Two shafts in line, deep inside a robot's wrist, must turn together with 47 Nm at 2,320 rpm, and one of them is pushed in blind from a metre away at assembly. From the first shaft's shoulder as zero, that shaft has splines from 9 to 22 and ends there; the second starts at 24, has splines to 43 and a shoulder at 52, and both are 20 mm involute splines, module 0.6 with 31 teeth and a pressure angle of 25 degrees, with reliefs of 17 mm diameter next to the shoulders, which are 20 mm in diameter. The part that joins them turns inside a 32.5 mm bore, which narrows to 26 mm from 49 on; 300 are needed a year.

A plain splined sleeve does this without screws, which nobody could reach. It is 51.5 mm long, so the two shoulders trap it with less than 1 mm of float, and it needs no circlip. Both shafts' splines lie wholly inside it.

Its end enters the 26 mm bore, so the outside is 25 mm, with 0.5 mm clear all round. That leaves 2.5 mm of wall over the spline roots, where 47 Nm gives 26 MPa in shear.

The same splines run from end to end, so they are broached in one pass. A 1 mm chamfer at each mouth leads the blind shaft in while it is turned by its free end.

The sleeve is turned from heat-treated 42CrMo4 bar. At this stress it needs no hardening after broaching, which might close the thin bore.

The part in build123d (millimetres):

```python
"""Coupling sleeve."""

import functools
import math
from collections import namedtuple
from build123d import *

Round = namedtuple("Round", "outside inside grooves", defaults=((), ()))  # corners (r, z) with z rising; grooves (d, z, width)
Splines = namedtuple("Splines", "size start end play", defaults=(0,))
Gear = namedtuple("Gear", "module teeth start end")
Mitre = namedtuple("Mitre", "module teeth face bore front hub collar mounting")


def up(z, x=0, y=0):
    return Plane((x, y, z), (1, 0, 0), (0, 0, 1))


def polar(radius, angle, about=(0, 0)):
    return about[0] + radius * math.cos(math.radians(angle)), about[1] + radius * math.sin(math.radians(angle))


def shaft(start, *steps, edge=0.5, sense=1):
    """Corners of a stepped shaft from (diameter, end) pairs, with a lead-in on every outside corner."""
    corners = []
    for k, (d, end) in enumerate(steps):
        rises = k == 0 or sense * (d - steps[k - 1][0]) > 0
        falls = k == len(steps) - 1 or sense * (d - steps[k + 1][0]) > 0
        corners += [(d / 2, start, -edge * rises), (d / 2, end, -edge * falls)]
        start = end
    return corners


def bore(start, *steps, edge=0.5):
    return shaft(start, *steps, edge=edge, sense=-1)


FOREARM_LENGTH = 1280
SPLINE_MODULE, SPLINE_ANGLE, PLUG_IN = 0.6, 25, 0.03
SPLINE_TIP = 0.25
SPLINE_BORE = 2.5
RUN_OUT = 9
SPLINE_ROOT = SPLINE_TIP + 4.5 * SPLINE_MODULE
SHIM = 0.5
GEARBOX_REAR = -113
GEARBOX_ROOM_X = (-218, -130)
WRIST_MOTOR_Z = FOREARM_LENGTH + GEARBOX_REAR
ROLL_PINION_TEETH, BEND_PINION_TEETH, TWIST_PINION_TEETH = Gear(2, 25, 68, 88), Gear(2, 31, 44, 64), Gear(2, 37, 20, 40)
ROLL_WHEEL_Z, BEND_WHEEL_Z, TWIST_WHEEL_Z = (WRIST_MOTOR_Z - g.end + 1 for g in (ROLL_PINION_TEETH, BEND_PINION_TEETH, TWIST_PINION_TEETH))
TWIST_SHAFT_SPLINES = [Splines(20, 173, 192, PLUG_IN), Splines(20, TWIST_WHEEL_Z + RUN_OUT, FOREARM_LENGTH + GEARBOX_ROOM_X[1])]
LARGE_MITRE, SMALL_MITRE = Mitre(3, 28, 15, 45, 35, 58, 54, 64), Mitre(2.5, 22, 11, 20, 20, 30, 27, 44)
LARGE_MITRE_SPLINES, SMALL_MITRE_SPLINES = (Splines(m.bore, start, m.mounting - SHIM - RUN_OUT) for m, start in ((LARGE_MITRE, 31), (SMALL_MITRE, 17)))
TWIST_SPINDLE_SPLINES = [SMALL_MITRE_SPLINES, Splines(20, 149 + RUN_OUT, 171)]
COUPLING_Z = TWIST_SPINDLE_SPLINES[1].start - RUN_OUT
COUPLING_LENGTH = TWIST_SHAFT_SPLINES[0].end + RUN_OUT - COUPLING_Z - 0.5
COUPLING = Round(shaft(0, (25, COUPLING_LENGTH)), bore(0, (20 - SPLINE_BORE, COUPLING_LENGTH), edge=1))


def contour(corners, closed=True):
    """The way round an outline, as points (x, y, radius); a radius, positive to the left, is that of the arc which ends there."""
    way = []
    for k, corner in enumerate(corners):
        size = corner[2] if len(corner) > 2 and (closed or 0 < k < len(corners) - 1) else 0
        if not size:
            way.append((corner[0], corner[1], 0))
            continue
        here = Vector(*corner[:2])
        back, on = ((Vector(*corners[(k + step) % len(corners)][:2]) - here).normalized() for step in (-1, 1))
        leg = -size if size < 0 else size / math.tan(math.radians(back.get_angle(on)) / 2)
        a, b = here + back * leg, here + on * leg
        way += [(a.X, a.Y, 0), (b.X, b.Y, math.copysign(max(size, 0), on.cross(back).Z))]
    return way


def outline(corners):
    way = contour(corners)
    with BuildSketch() as sketch:
        with BuildLine():
            for a, b in zip(way, way[1:] + way[:1]):
                if b[2]:
                    RadiusArc(a[:2], b[:2], -b[2])
                elif math.dist(a[:2], b[:2]) > 1e-6:
                    Line(a[:2], b[:2])
        make_face()
    return sketch.sketch


def half_section(shape):
    """The sketch that a round piece is revolved from."""
    start, end = ([] if shape.inside and shape.inside[k][0] else [(0, shape.outside[k][1])] for k in (0, -1))
    return Plane.XZ * outline([*shape.outside, *end, *shape.inside[::-1], *start])


def involute(pitch, angle, gap, radius, side):
    """A point on one flank of a gap about +x, which is so wide on the pitch radius."""
    pressure = math.radians(angle)
    roll = [math.tan(a) - a for a in (math.acos(min(pitch * math.cos(pressure) / radius, 1)), pressure)]
    return polar(radius, side * math.degrees(gap / (2 * pitch) + roll[0] - roll[1]))


def spline_teeth(size):
    return round((size - SPLINE_TIP) / SPLINE_MODULE) - 2


def spline_shift(size):
    return ((size - SPLINE_TIP) / SPLINE_MODULE - 2 - spline_teeth(size)) / 2


def spline_flanks(size, inner, outer, play=0):
    """Round a splined shaft, each flank as three points between two diameters."""
    teeth, radii = spline_teeth(size), (inner / 2, (inner + outer) / 4, outer / 2)
    gap = SPLINE_MODULE * (math.pi / 2 - 2 * spline_shift(size) * math.tan(math.radians(SPLINE_ANGLE))) + play
    return [[Vector(involute(SPLINE_MODULE * teeth / 2, SPLINE_ANGLE, gap, r, side)).rotate(Axis.Z, (k + 0.5) * 360 / teeth) for r in radii[::side]] for k in range(teeth) for side in (-1, 1)]


@functools.cache
def spline_section(size, inner, outer, play=0):
    teeth, flanks = spline_teeth(size), spline_flanks(size, inner, outer, play)
    with BuildSketch() as sketch:
        with BuildLine() as rim:
            for flank, following in zip(flanks, flanks[1:3]):
                ThreePointArc(*flank)
                Line(flank[-1], following[0])
            add([edge.rotate(Axis.Z, k * 360 / teeth) for edge in rim.edges() for k in range(1, teeth)])
        make_face()
    return sketch.sketch


def cut_hub_splines(size, start, end):
    extrude(up(start) * spline_section(size, size - SPLINE_ROOT, size), end - start, dir=(0, 0, 1), mode=Mode.SUBTRACT)


def hub_splines(shape):
    """They run through the last step of the bore."""
    (r, start, _), (_, end, _) = shape.inside[-2:]
    return Splines(2 * r + SPLINE_BORE, start, end)


with BuildPart() as sleeve:
    revolve(half_section(COUPLING))
    cut_hub_splines(*hub_splines(COUPLING)[:3])

result = sleeve.part
```
